- A window for a 5 mm LED on top of a floating hull. Its light must be seen through ice from above.
- Datum: the flat seat in the ABS hull, at the hole's centre.
- The hole is 9 mm across, in a wall 2.3 mm thick below the seat.
- Two lamps stand 15 mm apart in one sunk slot, 14.6 wide with round ends.
- LED: body 5 across, flange 5.8 across and 1 thick, 8.6 high in all. The flange's underside sits 0.2 below the datum, and the leads go down into the hull.
- A wire passes 24 mm above.
- Water at 1 m depth, knocks against ice, -30 °C.
- Needed: 16,000 a year.

Clear polycarbonate is chosen because the dome is both window and bumper: it passes the light and stays tough in frost.

The foot is 14.4 across, which fills the slot with 0.1 mm a side and leaves 0.6 mm between two domes. Below it a spigot of 8.8 mm enters the 9 mm hole for 1.8 mm, short of the wall's inner face. Foot and spigot give the adhesive two faces.

The inside follows the LED with 0.08 mm around its body. A step 0.8 above the seat meets the LED's flange and sets its height. The dome rises 9.9 mm, so 1.4 mm of plastic covers the LED's tip. The outside runs from the foot to a round top without an edge for ice to catch. The flank is straight and leans in by 26°, so that it runs smoothly into the top's 3.7 mm radius, and the wall beside the LED's tip is at least 1.25 mm. A flank bulging on a 7.5 mm radius would meet the top in a sharp inner corner, a turn of 58°, 6.2 mm above the seat, where the wall is only 1.1 mm; ice could catch there, and a knock could start a crack.

The mould parts at the foot, and the gate is there too, out of the light's way.

CAD program (build123d, mm):

```python
"""Lamp dome. A clear blister over a 5 mm LED, with a spigot into the hull."""

from build123d import *

LAMP_HOLE = 9
DOME_R = 7.2
DOME_H = 9.9
GLUE_GAP = 0.2  # across a bonded seat

tip_r, led_r, led_z, spigot_r = 3.7, 2.58, 5.9, (LAMP_HOLE - GLUE_GAP) / 2
lean = 26.35  # degrees; at this lean the straight flank from the foot is tangent to the round top
with BuildPart() as dome:
    with BuildSketch(Plane.XZ):
        with BuildLine():
            Polyline((led_r, led_z), (led_r + 0.06, 0.8), (3.05, 0.8), (3.1, -1.8), (spigot_r - 0.3, -1.8), (spigot_r, -1.4), (spigot_r, 0), (DOME_R, 0))
            top = CenterArc((0, DOME_H - tip_r), tip_r, lean, 90 - lean)
            Line((DOME_R, 0), top @ 0)
            Line((0, DOME_H), (0, led_z + led_r))
            CenterArc((0, led_z), led_r, 0, 90)
        make_face()
    revolve(axis=Axis.Z)

result = dome.part
```
